A conduit box sits on the side of a round motor frame, 168 mm across. Its joint with the frame must keep out damp and dust. Positions are from the box's centre, which lies at shaft height; angles are about the shaft.

- The box covers 69 mm along the shaft and 34° above and below the centre. Its underside stays 2 mm off the frame.
- Six feet of the box must stand on bare frame. They lie 22 mm either side of the centre along the shaft: an 11 mm foot at centre height, and 5 mm feet 21° above and below it.
- The motor's leads come through a 16 mm grommet, 10 mm toward the fan and 10° up. The box's floor has a 19 mm opening there.
- An earth stud stands 14° below the centre, under a 24 mm opening.
- Two nuts pull the box down until its feet touch. Their M5 studs are welded to the frame and pass through the two 11 mm feet.
- 2,000 pumps a year take one each.

The gap is 2 mm and curved, and the box's feet set it. The seal only has to fill it without holding the feet off the frame. A 3 mm closed-cell neoprene sponge does this: it is squeezed by a third, yields easily and does not soak up water.

Sponge this soft bends round the frame by hand, so the gasket is cut flat on a steel-rule die and needs no mould. The blank is 74 mm wide and 85.5 × 72° × π/180 = 107 mm long. Once laid on the frame it covers 36° each way and shows about 2.5 mm outside the box all round, so the whole edge of the box bears on sponge.

Eight holes are punched with the outline. Those for the feet are 13 and 9 mm, 2 and 4 mm wider than the feet, so no sponge is trapped under a foot. The other two, 18 and 23 mm, lie under the openings in the box's floor for the leads and the earth stud, and are about 1 mm smaller.

The part in CadQuery (millimetres):

```python
"""Box gasket.

x runs along the shaft, away from the fan; y is up, and z points out from the frame, with z = 0 on its skin at the box's centre. Arcs count downward from there.
"""

import math
import cadquery as cq

MOTOR_R = 84
BOX_CORNER = 5
BOX_GASKET_T = 3
BOX_GASKET = (74, 36)
STUD_X = 22
EARTH_ARC = 14
GROMMET_X, GROMMET_ARC = -10, -10  # from the box's middle, where the motor's leads come through the frame
BOX_WINDOWS = [(GROMMET_X, GROMMET_ARC, 18), (0, EARTH_ARC, 23)]  # round the grommet and the earth stud: place, arc, diameter in the gasket
BOX_FEET = [(0, 11, 13), (-21, 5, 9), (21, 5, 9)]  # in line with each stud: arc, diameter, hole in the gasket


def polar(r, angle):
    return r * math.cos(math.radians(angle)), r * math.sin(math.radians(angle))


def radial(x, r, angle):
    """A plane at station x whose z points away from the shaft."""
    y, z = polar(r, angle)
    return cq.Plane(origin=(x, y, z - MOTOR_R), xDir=(1, 0, 0), normal=(0, *polar(1, angle)))


def saddle_plate(wide, half_arc, thick, corner):
    """A plate bent to the frame, whose axis lies under z = 0."""
    outer_r = MOTOR_R + thick
    return (
        cq.Workplane("YZ", origin=(-wide / 2, 0, -MOTOR_R))
        .moveTo(*polar(MOTOR_R, 90 - half_arc))
        .lineTo(*polar(outer_r, 90 - half_arc))
        .threePointArc((0, outer_r), polar(outer_r, 90 + half_arc))
        .lineTo(*polar(MOTOR_R, 90 + half_arc))
        .threePointArc((0, MOTOR_R), polar(MOTOR_R, 90 - half_arc))
        .close()
        .extrude(wide)
        .edges("%LINE and (not |X)")
        .fillet(corner)
    )


GASKET_HOLES = [*BOX_WINDOWS, *[(side * STUD_X, arc, d) for side in (-1, 1) for arc, _, d in BOX_FEET]]

gasket = saddle_plate(*BOX_GASKET, BOX_GASKET_T, BOX_CORNER)
for x, arc, d in GASKET_HOLES:
    # punched flat, the holes fan out over the frame's curve
    low, high = MOTOR_R - BOX_GASKET_T, MOTOR_R + 2 * BOX_GASKET_T
    middle = MOTOR_R + BOX_GASKET_T / 2
    punch = (
        cq.Workplane(radial(x, low, 90 + arc))
        .ellipse(d / 2, d / 2 * low / middle)
        .workplane(offset=high - low)
        .ellipse(d / 2, d / 2 * high / middle)
        .loft()
    )
    gasket = gasket.cut(punch)

result = gasket
```
